Inside a robot's base, a 70 mm cable conduit winds on and off a core as the arm slews 185° either way. Design the wall that it lies against; it hangs from the underside of a 6 mm mild steel plate, 306 mm across, which turns with the arm. Measured from the plate's axis and underside, a clamp 56 mm long and 94 mm across, with a foot 134 mm across, holds the conduit's end at 0°, at 180 mm radius and 60 mm down. The conduit leaves toward positive angles and sinks to 87 mm down. Its eleven leads leave the other way, in a bundle about 65 mm wide, and turn in toward the axis at about −47°. A fixed tray lies 135 mm down. The space is enclosed, the load is only the conduit's own weight and pull, and 12 are needed a year.

The conduit's centre sits at 180 mm and its radius is 35 mm, so the wall's outside must be 290 mm across for the conduit to run straight off its clamp onto it. The lowest edge of the conduit comes 87 + 35 = 122 mm down. A height of 125 mm backs all of it and stays 10 mm off the tray.

A closed ring would foul the clamp, whose foot reaches in to 113 mm radius, and would shut the leads out. I leave it open from −70° to 14°. The first end then stands 6 mm past the clamp, and the leads turn in through the rest of the gap.

The load is slight, so 3 mm mild steel is enough, and it welds to the plate. The blank is a plain laser-cut strip, π × 287 × 276/360 = 691 mm long, rolled to one radius. It needs no seam of its own. Sharp edges could chafe the conduit, which runs onto the first end, and the leads, which pass close by the second. So all its edges are broken by 0.5 mm before it is welded on.

The part in CadQuery (millimetres):

```python
"""Loop drum shell. z = 0 is its lower edge, 125 below the plate's underside.
Its arc begins at 0 degrees here; it is welded on turned by 14, counter-clockwise from above."""

import cadquery as cq

REEL_D = 290
REEL_WALL = 3
REEL_HEIGHT = 125
REEL_SPAN = (14, 290)
REEL_BREAK = 0.5  # chamfer on every edge, for the conduit's and the leads' sake


result = (
    cq.Workplane("XZ")
    .moveTo((REEL_D - REEL_WALL) / 2, REEL_HEIGHT / 2)
    .rect(REEL_WALL, REEL_HEIGHT)
    .revolve(REEL_SPAN[1] - REEL_SPAN[0], (0, 0, 0), (0, 1, 0))
    .edges()
    .chamfer(REEL_BREAK)
)
```
